An upright lift cylinder leans in an open saddle near its top, and this part closes the saddle. Datum: the cylinder's axis; x toward the forks, y across.
- Cylinder: 60 mm outside diameter, painted
- Saddle: 15 mm plate that ends at x = 0, with two M8 threads along x at y ±48, in the middle of its thickness
- Load: up to 1.6 kN sideways, if one lifting chain carries everything
- The lifting carriage passes close by. Its bar begins at x 25 and is cut out to a radius of 56 mm round the axis. This part must stay clear of it, screw heads included
- The cylinder must come out for repair toward the forks
- Indoors, 150 a year

The cap is a half ring with two ears, laser-cut from the same 15 mm thickness as the saddle, so both halves surround the same band of the barrel. Its bore is 60.6 mm: 0.3 mm of room all round for paint and for a barrel that isn't quite straight.

The ring is 12 mm thick radially, so it ends 42.3 mm from the axis, 13.7 mm inside the carriage's cut-out. The ears are 12 mm thick too. With an M8 head of 8 mm on them they reach x 20, and the bar passes 5 mm away.

Two 9 mm holes are drilled through the ears from the forks' side, edgewise to the plate, and leave 3 mm of steel above and below. With two screws out, the cap comes off and the cylinder's top is free toward the forks. S355 is ample for 1.6 kN; zinc plating protects a part that is taken off and put back.

The part in OpenSCAD (millimetres):

```openscad
// Steady cap. The cylinder's axis, the brief's x = 0, stands at x = RAM_X here.

$fn = 192;
eps = 1;

SIDES = [-1, 1];  // near, far
CLEAR_M8 = 9;
RAM_X = 91;
BORE = 50;
BARREL_WALL = 5;
BARREL_OD = BORE + 2 * BARREL_WALL;
STEADY_T = 15;
STEADY_HALF = 58;
STEADY_EAR = 12;
STEADY_SCREW_Y = 48;
STEADY_SEAT = BARREL_OD + 0.6;

module cap_profile() {
    difference() {
        union() {
            translate([RAM_X, 0])
                circle(d = STEADY_SEAT + 2 * STEADY_EAR);
            translate([RAM_X, -STEADY_HALF])
                square([STEADY_EAR, 2 * STEADY_HALF]);
        }
        translate([RAM_X - 2 * STEADY_HALF, -STEADY_HALF])
            square(2 * STEADY_HALF);
        translate([RAM_X, 0])
            circle(d = STEADY_SEAT);
    }
}

module steady_cap_holes() {
    for (s = SIDES)
        translate([RAM_X - eps, s * STEADY_SCREW_Y, STEADY_T / 2])
            rotate([0, 90, 0])
                cylinder(d = CLEAR_M8, h = STEADY_EAR + 2 * eps);
}

module steady_cap() {
    difference() {
        linear_extrude(height = STEADY_T)
            cap_profile();
        steady_cap_holes();
    }
}

steady_cap();
```
